This is the turning output of a robot's wrist joint, which passes 30 N m, 54 at peak, from a strain wave reducer to the gripper link while a loose bundle of wires runs through its middle. Measured from the link's contact face, the link centres on a 36 diameter, 3 deep, and has holes for six M4 screws and three 3 mm dowels on a 27 circle; a lip seal for a 36 shaft runs from 4 to 8, and a crossed roller bearing 30 × 55 × 10 starts at 10, its inner ring to be clamped free of play. The reducer's cup, with an 11 bore and six M5 screws on a 19 circle, sits at 23.5 on a 0.2 friction shim. Forty a year are needed.

The bearing, the seal and the reducer all have to run true to each other, so this is a turned piece. It is 7075, because steel dowels and screw threads load it in a small space: at 54 N m each dowel carries 54 / (3 × 0.0135) = 1.3 kN, which presses 89 MPa on its 5 mm of hole.

The front is 36 across and serves twice, as the link's pilot and as the seal's running face. Behind it a shoulder stops the bearing's inner ring on its 30 mm seat. A fine M29 × 0.75 thread follows, so a ring nut can clamp that ring in the 3 mm left before the reducer. The rear ends in an 11 mm pilot that enters the cup.

The seal's running face needs a hard coat. Bare 7075 has about 150 HB, where a lip seal wants some 45 HRC, so grit under the lip would wear a groove and let grease out. The 36 mm face is therefore hard-anodised, 0.03 thick, and polished to 35.97 over the coat, with all the rest masked. Half the coat grows outward, so it would take the rear pilot from 10.98 to 11.01, too big for the cup's 11 bore, and the friction shim must bite into bare metal.

Two sets of threads come from opposite faces: M4 from the front, 6 deep, and M5 from the rear, 10 deep. Their drilled ends stay almost 3 mm apart. A 7 mm bore with a broad front chamfer leads the wires through.

The model, in CadQuery:

```python
"""Small joint hub. Its 36 mm face is hard-anodised, 0.03 thick, and polished to 35.97 over the coat; all the rest is masked."""

import math
import cadquery as cq


def polar(radius, angle):
    return radius * math.cos(math.radians(angle)), radius * math.sin(math.radians(angle))


# The sizes of one strain wave joint. Its z runs from the hub's face to the rear.
hub_d, hub_t = 36, 10
link_pcd, link_screw = 27, 4
dowel = (3, 10)
bearing = (30, 55, 10)
boss_screw, screws = (5, 16), 6
flex_z, flex_t = 23.5, 3.5
boss_bore, boss_pcd = 11, 19
bearing_end = hub_t + bearing[2]
thread = bearing[0] - 1

SHIM_T = 0.2
PITCH = {2.5: 0.45, 3: 0.5, 4: 0.7, 5: 0.8, 6: 1, 8: 1.25, 10: 1.5}


def ring_of(pcd, count, start=0):
    return [polar(pcd / 2, start + 360 * k / count) for k in range(count)]


def drill(body, points, z, into, diameter, depth):
    holes = cq.Workplane("XY", origin=(0, 0, z)).pushPoints(points).circle(diameter / 2).extrude(into * depth)
    return body.cut(holes)


def tap(body, points, z, into, size, depth, lead=0.5):
    """Blind tapped holes: the tap's lead goes on, and the drill three pitches or more."""
    body = drill(body, points, z, into, size, depth + lead)
    return drill(body, points, z, into, size - PITCH[size], depth + max(3 * PITCH[size], lead + 1.6 * PITCH[size]))


bore, cable, face = bearing[0], boss_bore - 4, flex_z - SHIM_T
land = min(round(bearing[0] + 0.32 * (bearing[1] - bearing[0])), hub_d - 1)
pilot_end = flex_z + flex_t / 2 - 0.1

hub_r = (hub_d - 0.03) / 2
pilot_r = (boss_bore - 0.02) / 2
relief_r = (thread - 1.2) / 2
mouth = boss_bore / 5

hub = (
    cq.Workplane("XZ")
    .polyline([
        (cable / 2, mouth),
        (cable / 2 + mouth, 0),
        (hub_r - 0.8, 0),
        (hub_r, 0.8),
        (hub_r, hub_t - 0.5),
        (land / 2, hub_t - 0.5),
        (land / 2, hub_t),
        (bore / 2, hub_t),
        (bore / 2, bearing_end - 0.8),
        (relief_r, bearing_end - 0.8),
        (relief_r, bearing_end + 0.4),
        (thread / 2, bearing_end + 0.4),
        (thread / 2, face - 0.4),
        (thread / 2 - 0.4, face),
        (pilot_r, face),
        (pilot_r, pilot_end - 0.4),
        (pilot_r - 0.4, pilot_end),
        (cable / 2, pilot_end),
    ])
    .close()
    .revolve(360, (0, 0, 0), (0, 1, 0))
)

link_holes = ring_of(link_pcd, 6, 30)
dowel_holes = ring_of(link_pcd, 3)

hub = tap(hub, link_holes, 0, 1, link_screw, link_screw + 2)
hub = drill(hub, dowel_holes, 0, 1, dowel[0] - 0.02, dowel[1] / 2 + 1)
hub = tap(hub, ring_of(boss_pcd, screws), face, -1, boss_screw[0], 2 * boss_screw[0])

result = hub
```
